In a phone holder on a toy's mast, one jaw slides in a channel, pulled by a spring. This piece closes the channel, and the phone's back lies on it.

Datum: depth from the phone's back; y along the channel and z across it, from the swivel's axis.

- Channel: 22.6 mm wide, open at y = -23.5, closed at y = 34.4.
- Four posts, 4.3 mm across, tops 3 mm deep, at y = -9 and 30.8, z = ±5.7. They take 2 x 5 mm screws with heads 3.8 mm across and 1.7 mm high.
- The jaw's rails slide 1.65 mm deep, between z = 8.95 and 11.05 on both sides, with 0.15 mm between them and the channel's floor.
- The spring, 5.2 mm across, lies on the middle line, 4.45 mm deep.
- Nothing may scratch the phone. A thumb presses with 10 N.
- 30,000 a year.

The cover is the roof of the jaw's guide, so it must be flat and thin. I mould it in ABS as a plate 1.5 mm thick. That leaves 0.15 mm over the rails, which have as much again under them. After 0.3 mm at most, a thumb's push ends on them instead of bending the plate further.

It fills the channel with about 0.15 mm to spare on each side. At the open end it stops 0.6 mm short, where the gate's stub has room.

The screw heads must lie below the phone. Four round bosses, 6.1 mm across, reach down to the posts and hold recesses 2 mm deep, so the heads end 0.3 mm under the surface. The bosses just fit between spring and rails, which sets their diameter. They also space the plate from the posts, so tight screws can't pinch the jaw.

CAD program (build123d, mm):

```python
"""Clamp cover. The origin is the centre of the swivel's ball; the phone's back is at x = -19, and depth grows with x."""

import math
from build123d import *

DRAFT = 0.7  # degrees, on deep moulded faces
WALL = 1.8
GATE_ROOM = 0.6  # for the vestige of a gate
SMALL_SCREW = (2, 5)
CLEAR = 1.1
CLAMP_BACK = -9.8
CLAMP_FACE = -19
CLAMP_W = 26
CLAMP_MOUTH = -23.5
JAW_Y = 37
LIP = (1.5, 2.4)
CLAMP_COVER_T, CLAMP_SCREW_SEAT, CLAMP_BOSS_END = 1.5, -17, -16
CLAMP_SCREWS = [(y, s * 5.7) for y in (-9, 30.8) for s in (-1, 1)]
LOW = (Align.CENTER, Align.CENTER, Align.MIN)
CUT = Mode.SUBTRACT
SKETCH_ON = {"x": (Plane.YZ, 1), "y": (Plane.XZ, -1), "z": (Plane.XY, 1)}


def slope(degrees):
    return math.tan(math.radians(degrees))


def start_plane(along, start, end):
    """The sketch plane at start on an axis, and the plane there that looks toward end."""
    plane, way = SKETCH_ON[along]
    base = plane.offset(way * start)
    return base, Plane(base.origin, x_dir=base.x_dir, z_dir=base.z_dir * math.copysign(1, way * (end - start)))


def outline(corners, plane=Plane.XY):
    """A closed sketch through corners (u, v) or (u, v, radius)."""
    with BuildSketch(plane) as sketch:
        Polygon(*[c[:2] for c in corners], align=None)
        for u, v, r in (c for c in corners if len(c) > 2 and c[2]):
            fillet(sketch.vertices().sort_by_distance((u, v, 0))[0], r)
    return sketch.sketch


def prism(corners, start, end, along="z", taper=0, mode=Mode.ADD):
    """An outline extruded along an axis; taper narrows it toward its end."""
    base, ahead = start_plane(along, start, end)
    with BuildPart() as feature:
        extrude(outline(corners, base), abs(end - start), dir=ahead.z_dir)
        if taper:
            draft([f for f in feature.faces() if abs(f.normal_at().dot(ahead.z_dir)) < 0.5], ahead, taper)
    add(feature.part, mode=mode)


def pad(us, vs, start, end, along="z", taper=0, r=0, mode=Mode.ADD):
    """A rectangle that spans us and vs, extruded along an axis."""
    prism([(us[0], vs[0], r), (us[1], vs[0], r), (us[1], vs[1], r), (us[0], vs[1], r)], start, end, along, taper, mode)


def post(d, places, start, end, along="z", taper=0, mode=Mode.ADD):
    """Round bosses or holes along an axis, d across at start."""
    base, ahead = start_plane(along, start, end)
    length = abs(end - start)
    with Locations(*[Plane(base.from_local_coords(p), x_dir=ahead.x_dir, z_dir=ahead.z_dir) for p in places]):
        if taper:
            Cone(d / 2, d / 2 - length * slope(taper), length, align=LOW, mode=mode)
        else:
            Cylinder(d / 2, length, align=LOW, mode=mode)


CLAMP_FLOOR = CLAMP_BACK - WALL
CLAMP_INSIDE = CLAMP_W / 2 - WALL
CHANNEL_END = JAW_Y - LIP[1] - 0.2  # short of the lip on the holder's fixed jaw

with BuildPart() as cover:
    pad((CLAMP_MOUTH + GATE_ROOM, CHANNEL_END - 0.15), (0.05 - CLAMP_INSIDE, CLAMP_INSIDE - 0.05), CLAMP_FACE, CLAMP_FACE + CLAMP_COVER_T, "x")
    post(6.1, CLAMP_SCREWS, CLAMP_FACE + CLAMP_COVER_T, CLAMP_BOSS_END, "x", DRAFT)
    post(4.1, CLAMP_SCREWS, CLAMP_FACE, CLAMP_SCREW_SEAT, "x", mode=CUT)
    post(SMALL_SCREW[0] * CLEAR, CLAMP_SCREWS, CLAMP_FACE, CLAMP_FLOOR, "x", mode=CUT)

result = cover.part
```
